Inside the lower end of each robot rod, two small angular-contact bearings let the rod spin. Your part keeps their outer rings apart. The bearings are 8 × 16 × 4 mm, a matched pair that gets its preload only if inner and outer rings are held exactly equally far apart. The inner rings already have a spacer: 10.4 mm outside and 6 mm long, turning relative to yours.

Everything sits in an aluminium sleeve with a 16 mm bore, closed and greased for life. A threaded part squeezes the outer rings and your part together end to end, and the rod's thrust of up to 540 N passes through as well. Twelve a year.

The length is what matters: 6 mm, ground together with the inner spacer so that the two are equal. Any difference would change the preload the bearings were matched for.

The outside is 15.9 mm, so the ring drops into the 16 mm bore and the bearings, not the spacer, find their own centre. The bore is 13 mm. That leaves 1.3 mm all round the turning inner spacer, and a wall of 1.45 mm that bears on the outer rings only. Its end face is 66 mm², so 540 N of thrust presses with about 8 MPa.

It is turned from stainless 303, which cuts cleanly at this size and needs no plating that would upset the ground faces. The edges are left plain, so the full wall carries.

CAD program (FreeCAD, mm):

```python
"""Spin outer spacer."""

import FreeCAD as App
import Part
from FreeCAD import Vector

SPIN_SPACER = 6
SPIN_OUTER_SPACER = (13, 15.9, SPIN_SPACER)


def spacer_ring(bore, outside, length):
    spacer = Part.makeCylinder(outside / 2, length)
    return spacer.cut(Part.makeCylinder(bore / 2, length))


result = spacer_ring(*SPIN_OUTER_SPACER)
Part.show(result)
```
